Short link between a gas manifold and the inlet of a tap, two in each hob.

On the tap side there is an M12x1 compression joint for 5/16 in tube (7.94 mm): the tube goes 8 mm into the mouth, and a sleeve and a 13 mm long nut seal it. On the manifold side there is a 304 pipe, 21.3 mm outside with a 2.8 mm wall, and an 8 mm hole in line with the tap's mouth. The pipe's surface is 15 mm from the mouth. Both lie on one axis, which leans 30 degrees from vertical.

A bad pull on the supply hose can push the manifold up with 150 N per link. Gas flow is 0.046 L/s at 2.7 kPa. It works outdoors and must stay gas-tight. We use 4,000 a year.

Both ends fix the outside diameter and the length, which leaves material and wall to choose. The link is welded to a 304 pipe, so it is 304 as well, sawn from 5/16 in tube and tumbled to take off the burrs.

The wall is 1.2 mm. Of the 150 N, half acts across the tube, at 25.7 mm from the tap's mouth: 75 x 25.7 / 37.5 mm³ = 51 MPa, plus about 5 MPa along it. That is far below yield, and the wall also backs up the sleeve and takes a weld.

The bore is still 5.5 mm, and the gas moves at about 1.9 m/s.

The tube is 25.8 mm long: 8 mm in the tap, 15 mm free and 2.8 mm through the manifold's wall, where it ends level with the bore. The nut can slip back clear of the tap within the free length.

The model, in CadQuery:

```python
"""Tap stub. Origin: the mouth of the tap's inlet."""

import cadquery as cq

PIPE_WALL = 2.8
STUB = 15
STUB_WALL = 1.2
TUBE = 7.938
TUBE_IN = 8

d = TUBE
bore = TUBE - 2 * STUB_WALL
low = -TUBE_IN
high = STUB + PIPE_WALL

result = (
    cq.Workplane("XY", origin=(0, 0, low))
    .circle(d / 2)
    .circle(bore / 2)
    .extrude(high - low)
)
```
